The inner half of a crawler's left rear beam hangs on the gear block's side, holds the wheel axle's inner bearing and encloses a chain drive, closed by a cover outside. With x outward from the block's face, and y forward and z up from the wheel axle, the countershaft is at y 113.5, where its 24 mm bearing stands 2 mm out under a 0.5 mm shim; the block begins at y 76.5 and has a 5 mm dowel, 4 mm proud, at (82, 11.5) and M4 threads at (92, ±11.5), (89.5, 0) and (131.7, ±16.5), and O-rings in its face round the countershaft and round each thread at (92, ±11.5); a 25H chain on twelve-tooth sprockets runs at x 12, and the axle's 19 by 5 mm bearing begins at x 1.8. An M6 screw at x 11, y 52 lifts a chain shoe with a 10 by 3 mm tongue; expect 734 N in the chain, 150 N on the wheel, 1.5 bar of water, and 25 mm stones on a floor 75 mm below, for 30 crawlers a year.

Bearing seat, pilot and sealing face must agree, so the case is milled from 6061 plate, 18 mm thick.

The chain room is 33 mm high, which leaves about 1.2 mm round the chain, and 11.5 mm deep over a 6.5 mm floor. Two islands in it carry cover screws, each inside its own O-ring. A 24.02 mm pilot centres the case on the countershaft's bearing, and the dowel keeps it from turning. Two screws sunk in the floor hold it on the block with the cover off. The axle's bearing floats in a 19.01 mm seat, 0.3 mm off its bottom.

A groove in the floor guides the shoe's tongue. The M6 thread runs through 15 mm of metal, so a 12 mm jack screw lies wholly inside behind a plug. Plug and grease port are sunk 4.5 mm into a skid with 25° ramps, which rides over stones and stays 39 mm off the floor.

The part in FreeCAD (millimetres):

```python
"""Left rear chain case. The origin lies in the block's face, 158.5 ahead of the wheel axle, so y here is the brief's y less 158.5.
It is drawn with x outward and mirrored at the end, so that outward is -x in the finished part."""

import math
import FreeCAD as App
import Part
from FreeCAD import Vector

PX = Vector(1, 0, 0)
NX = Vector(-1, 0, 0)
PZ = Vector(0, 0, 1)
PITCH = {2: 0.4, 2.5: 0.45, 3: 0.5, 4: 0.7, 5: 0.8, 6: 1}  # ISO metric coarse
CLEARANCE = {2: 2.4, 2.5: 2.9, 3: 3.4, 4: 4.5, 5: 5.5, 6: 6.6}  # ISO 273 medium
BEARINGS = {6800: (10, 19, 5), 6900: (10, 22, 6), 6901: (12, 24, 6), 6902: (15, 28, 7)}  # bore, outside, width
SEATS = {number: (outside - 0.015, width) for number, (_, outside, width) in BEARINGS.items()}  # N7
FLOATING_SEATS = {number: (outside + 0.01, width) for number, (_, outside, width) in BEARINGS.items()}  # H7, for a bearing that is pressed on its shaft first, and slides in with it
LEAD_IN = 0.5
THREAD_L = {"case": 9, "eye": 16.6, "beam": 10.2, "post": 7.5, "lid": 6, "flange": 9.2, "tie": 11.5, "bridge": 9.5, "socket": 5.2, "floor": 6, "handle": 7.3, "board": 4.3,
            "stay": 9, "camera": 9.2, "module": 4.2, "lamp": 5.2, "pivot": 11, "wheel": 15, "shaft": 9.5, "block": 9.2}  # of the blind threads, by their screws
GROOVE_W = 2.1
GROOVE_H = 1.15
DOWEL_TIGHT = (3.97, 7)
BLOCK_DOWEL_SLIP = (5.02, 4.5)
REAM_PILOT = (0.2, 0.6)  # a dowel's hole is drilled so much smaller, and deeper
FRONT_Y, REAR_Y = 158, -158.5  # short of whole pitches from their driving shafts: a new chain has 1.5 to spare in front and 1.6 at the rear, which its tensioner takes up
COUNTER_Y = -45  # countershaft
BEAM_H = 42
CASE_W = 18
BEAM_NOSE = 6
BEAM_TOP = BEAM_H / 2
BEAM_JOINT = COUNTER_Y / 2  # the rear and the front beam meet here
FRONT, REAR = 1, -1
BEAM_TIP = {FRONT: 218, REAR: -190}
BEAM_SHAFTS = {FRONT: (0, FRONT_Y), REAR: (COUNTER_Y, REAR_Y)}  # driving shaft, wheel axle
ISLANDS = {FRONT: ((24, 63), (120, 134)), REAR: ((-69, -78), (-135, -135))}  # between the chain's runs: from, to
ISLAND_YS = {FRONT: (24, 48, 134), REAR: (-69, -135)}  # their screws
DOWELS = {FRONT: ((36, 0), (FRONT_Y + 22, -11)), REAR: ((-78, 0), (REAR_Y - 22, -11))}  # locate each side plate on its case
MOUNT_YS, MOUNT_Z, MOUNT_RECESS = {FRONT: 36, REAR: -66.5}, 11.5, (8.5, 2.5)  # two screws, sunk in its floor, hold each case on the gear block
BLOCK_DOWELS = {FRONT: (49, -MOUNT_Z), REAR: (-76.5, MOUNT_Z)}  # keep the cases from turning on their pilots
CORNER_SCREW, TIP_SCREW = (4.3, 16.5), 24.75  # from the joint and the axle line; beyond the wheel axle
CHAIN_ROOM = 33
ISLAND_W = 13
CASE_FLOOR = 6.5
CASE_RING_R = 18.75
ISLAND_RING_R = 4.25
PILOT_D, PILOT_L = 24.02, 2  # the gear block's outer bearings stand out, and centre the chain cases
SHIM_T, END_FLOAT = 0.5, 0.05  # the shim behind each is picked from 0.1 to 1, in steps of 0.05, to leave its shaft 0.05 to 0.1 of float
PILOT_DEEP = PILOT_L + SHIM_T + END_FLOAT
SHAFT_WAY = 20
RING_RELIEF = (15, 0.5)
GUIDE_PLAY = 0.1
SHOE_YS = {end: (ISLANDS[end][0][1] + ISLANDS[end][1][0]) / 2 for end in (FRONT, REAR)}
TONGUE_W = 10
TONGUE_T = 3
TONGUE_R = 2.5
TRACK = (-16, 7.5)  # the tongue's groove in the case's floor: from, to
JACK_X = 11
CASE_PORT = 16
SKID_ENDS, SKID_H, SKID_RAMP, PLUG_RECESS = (-9, 25), 15, 25, (11.5, 4.5)  # both plugs are sunk in a skid under the case, whose ramps ride over stones either way
BLOCK_REAR = -82
BLOCK_FRONT = 56


def block_screws(end):
    """(y, z) of the screws that pass through a beam into the gear block."""
    corners = [(BEAM_JOINT + end * CORNER_SCREW[0], z * CORNER_SCREW[1]) for z in (-1, 1)]
    return corners + [(y, 0) for y in ISLAND_YS[end] if BLOCK_REAR < y < BLOCK_FRONT]


def case_screws(end):
    """(y, z) of the screws that end in the chain case."""
    return [(y, 0) for y in ISLAND_YS[end] if not BLOCK_REAR < y < BLOCK_FRONT] + [(BEAM_SHAFTS[end][1] + end * TIP_SCREW, 0)]


def mount_screws(end):
    """(y, z) of the screws that hold a chain case on the gear block, with its side plate on or off."""
    return [(MOUNT_YS[end], z * MOUNT_Z) for z in (-1, 1)]


def outline(corners, x=0):
    """A polygon; a third number rounds that corner."""
    points = across(x, [c[:2] for c in corners])
    bends = []
    for i, corner in enumerate(points):
        if len(corners[i]) == 2:
            bends.append([corner])
            continue
        radius = corners[i][2]
        back = (points[i - 1] - corner).normalize()
        ahead = (points[(i + 1) % len(points)] - corner).normalize()
        half = back.getAngle(ahead) / 2
        start = corner + back * (radius / math.tan(half))
        crest = corner + (back + ahead).normalize() * (radius / math.sin(half) - radius)
        finish = corner + ahead * (radius / math.tan(half))
        bends.append([start, crest, finish])
    edges = []
    for i, bend in enumerate(bends):
        edges.append(Part.makeLine(bends[i - 1][-1], bend[0]))
        if len(bend) == 3:
            edges.append(Part.Arc(*bend).toShape())
    return Part.Face(Part.Wire(edges))


def drill(shape, points, way, d, depth, lead_in=0):
    for p in points:
        shape = shape.cut(Part.makeCylinder(d / 2, depth, p, way))
        if lead_in:
            shape = shape.cut(Part.makeCone(d / 2 + lead_in, d / 2, lead_in, p, way))
    return shape


def tap(shape, points, way, d, depth):
    """A blind thread, drilled two pitches deeper."""
    shape = drill(shape, points, way, d, depth)
    return drill(shape, points, way, d - PITCH[d], depth + 2 * PITCH[d])


def ream(shape, points, way, d, depth):
    """A blind hole for a dowel."""
    shape = drill(shape, points, way, d, depth)
    return drill(shape, points, way, round(d) - REAM_PILOT[0], depth + REAM_PILOT[1])


def ring_path(at, w, r):
    """A circle or a racetrack along y, centred on `at`."""
    if math.isclose(w, 2 * r):
        return Part.Face(Part.Wire(Part.makeCircle(r, at, PX)))
    half = w / 2 - r
    a, b = at + Vector(0, half, -r), at + Vector(0, half, r)
    c, d = at + Vector(0, -half, r), at + Vector(0, -half, -r)
    return Part.Face(Part.Wire([
        Part.Arc(a, at + Vector(0, w / 2, 0), b).toShape(),
        Part.makeLine(b, c),
        Part.Arc(c, at + Vector(0, -w / 2, 0), d).toShape(),
        Part.makeLine(d, a),
    ]))


def ring_groove(shape, at, w, r):
    """A face groove for an O-ring, cut inward from the point `at`."""
    outer = ring_path(at, w + GROOVE_W, r + GROOVE_W / 2).extrude(NX * GROOVE_H)
    inner = ring_path(at, w - GROOVE_W, r - GROOVE_W / 2).extrude(NX * GROOVE_H)
    return shape.cut(outer.cut(inner))


def track_ring(ys, r):
    return abs(ys[-1] - ys[0]) + 2 * r, r


def middle(ys):
    return (ys[0] + ys[-1]) / 2


def beam_side(end):
    joint, tip, nose = BEAM_JOINT + end * 0.1, BEAM_TIP[end], BEAM_TIP[end] - end * BEAM_NOSE
    return [(joint, -BEAM_TOP), (nose, -BEAM_TOP), (tip, BEAM_NOSE - BEAM_TOP), (tip, BEAM_TOP - BEAM_NOSE), (nose, BEAM_TOP), (joint, BEAM_TOP)]


def across(x, points):
    return [Vector(x, y, z) for y, z in points]


def case_side(end):
    """The beam's outline with its skid."""
    near, far = (SHOE_YS[end] + y for y in SKID_ENDS[::end])
    ramp, sole = end * SKID_H / math.tan(math.radians(SKID_RAMP)), -BEAM_TOP - SKID_H
    skid = [(near - ramp, -BEAM_TOP, 20), (near, sole, 10), (far, sole, 10), (far + ramp, -BEAM_TOP, 20)]
    return [beam_side(end)[0], *skid, *beam_side(end)[1:]]


def in_skid(end, along=0, deep=PLUG_RECESS[1]):
    """Where a plug seats."""
    return Vector(JACK_X, SHOE_YS[end] + along, deep - BEAM_TOP - SKID_H)


def islands(end, width):
    return [ring_path(Vector(CASE_FLOOR, middle(ys), 0), *track_ring(ys, width / 2)) for ys in ISLANDS[end]]


def tongue_track(end):
    half = TONGUE_W / 2 + GUIDE_PLAY
    near, far = SHOE_YS[end] - half, SHOE_YS[end] + half
    return outline([(near, TRACK[0], TONGUE_R), (far, TRACK[0], TONGUE_R), (far, TRACK[1], TONGUE_R), (near, TRACK[1], TONGUE_R)], CASE_FLOOR)


SKID_WALL = BEAM_TOP + SKID_H - PLUG_RECESS[1] - CHAIN_ROOM / 2
SKID_THREADS = ((0, 6), (CASE_PORT, 5))  # M6 for the jack screw and its plug; M5 port for grease and for the leak test
end = REAR

shafts = BEAM_SHAFTS[end]
case = outline(case_side(end)).extrude(PX * CASE_W)
room = ring_path(Vector(CASE_FLOOR, middle(shafts), 0), *track_ring(shafts, CHAIN_ROOM / 2)).extrude(PX * CASE_W)
for island in islands(end, ISLAND_W):
    room = room.cut(island.extrude(PX * CASE_W))
case = case.cut(room)
case = case.cut(tongue_track(end).extrude(NX * TONGUE_T))
case = ring_groove(case, Vector(CASE_W, middle(shafts), 0), *track_ring(shafts, CASE_RING_R))
for y in ISLAND_YS[end]:
    case = ring_groove(case, Vector(CASE_W, y, 0), 2 * ISLAND_RING_R, ISLAND_RING_R)
case = drill(case, [Vector(CASE_FLOOR, shafts[1], 0)], NX, *FLOATING_SEATS[6800], LEAD_IN)
case = drill(case, [Vector(CASE_FLOOR, shafts[1], 0)], NX, RING_RELIEF[0], SEATS[6800][1] + RING_RELIEF[1])
case = drill(case, [Vector(0, shafts[0], 0)], PX, PILOT_D, PILOT_DEEP, LEAD_IN)
case = drill(case, [Vector(0, shafts[0], 0)], PX, SHAFT_WAY, CASE_FLOOR)
case = drill(case, across(CASE_W, block_screws(end)), NX, CLEARANCE[4], CASE_W)
case = tap(case, across(CASE_W, case_screws(end)), NX, 4, THREAD_L["case"])
case = ream(case, across(CASE_W, DOWELS[end]), NX, *DOWEL_TIGHT)
case = drill(case, across(CASE_FLOOR, mount_screws(end)), NX, *MOUNT_RECESS)
case = drill(case, across(CASE_FLOOR, mount_screws(end)), NX, CLEARANCE[4], CASE_FLOOR)
case = ream(case, across(0, [BLOCK_DOWELS[end]]), PX, *BLOCK_DOWEL_SLIP)
for along, d in SKID_THREADS:
    case = drill(case, [in_skid(end, along, 0)], PZ, *PLUG_RECESS)
    case = drill(case, [in_skid(end, along)], PZ, d, SKID_WALL)

result = case.removeSplitter().mirror(Vector(0, 0, 0), PX)
Part.show(result)
```
